- Job: in pairs, hold the foot of a maintenance prop that keeps a loaded lift from coming down.
- Datum: the axis of the prop's 20 × 50 mm dowel, which has 2 mm chamfers. The prop is 19 mm thick and swings between the two pieces.
- Around it: a steel floor 44.5 mm below; a track's end face 22 mm in front; an end bar 28.5 mm behind, 76 mm high and 9.5 mm thick, reaching 22 mm above the axis. A rail's upright stands 36 mm outboard of the outer lug. A gusset 9.5 mm thick and 50.5 mm long fills that space, its top level with the end bar's, and is welded to lug, upright and end bar.
- A spring plunger 50 mm above the axis locks the prop upright. Its body is M12 × 1.5, threaded over 15 mm, and its 6 mm pin comes out by 7 mm.
- Load: 65 kN per pair, pushing rearward at the dowel, static.
- Indoors. 160 pieces a year.

Thrust goes rearward, and there is a bar right behind, so the lug fills the whole 50.5 mm between track and end bar. It is welded to both and to the floor. The bar reaches above the dowel, but it can't carry the force to the rail's upright alone: over those 36 mm, 65 kN would bend it with 65,000 × 36/(76 × 9.5²/6) = about 2,000 MPa. The gusset on the outer lug, also of S355, takes the thrust across together with the bar. Alone it would see 65,000 × 36/(9.5 × 50.5²/6) = 580 MPa; welded along the bar, it makes an angle section 60 mm deep with it, whose modulus at the gusset's free edge is about 8,500 mm³. That gives 65,000 × 36/8,500 = 275 MPa, below the yield point of 355 MPa. So no prop may be loaded before the gusset is welded in, to the bar as well.

The lug is S355 plate of 15.88 mm. With the pair 20 mm apart, the dowel bears on 13 mm of each between its chamfers, so 32.5 kN per lug presses with 32,500/(20 × 13) = 125 MPa. The same thickness holds the plunger's full 15 mm of thread, and its pin still enters the prop by more than 5 mm.

The lug rises 64 mm above the dowel, which leaves 8 mm over the thread. Its top corners are rounded to 12 mm.

The outline is laser-cut. Dowel hole and thread are made after a pair is welded on, in line, so that the dowel presses into both.

The model, in build123d:

```python
"""Prop lug."""

from build123d import *

BASE_T = 9.53
RAM_LUG_T = 15.88
RAIL = (101.6, 76.2, 9.525)
TOP_Z = 330
BASE_Y = 995
BASE_Z = TOP_Z + BASE_T
RAIL_HALF = BASE_Y - RAIL[2]
TRACK_Y = (505, 935)  # the track's two ends; the lug starts at the rear one
PROP_AT = (957, 384)
PROP_DOWEL = (20, 50)
PROP_BACK = RAIL_HALF - PROP_AT[0]
LOCK_UP = 50
LOCK_THREAD = 12
CUT = Mode.SUBTRACT


def holes(points, d):
    with Locations(*points):
        Circle(d / 2, mode=CUT)


PROP_SEAT = PROP_DOWEL[0] - 0.03
PROP_LUG_TOP = LOCK_UP + 14

front, foot = TRACK_Y[1] - PROP_AT[0], BASE_Z - PROP_AT[1]
with BuildPart() as lug:
    with BuildSketch() as outline:
        Polygon((front, foot), (PROP_BACK, foot), (PROP_BACK, PROP_LUG_TOP), (front, PROP_LUG_TOP), align=None)
        fillet(outline.vertices().group_by(Axis.Y)[-1], 12)
        Circle(PROP_SEAT / 2, mode=CUT)
        holes([(0, LOCK_UP)], LOCK_THREAD)
    extrude(amount=RAM_LUG_T)

result = lug.part
```
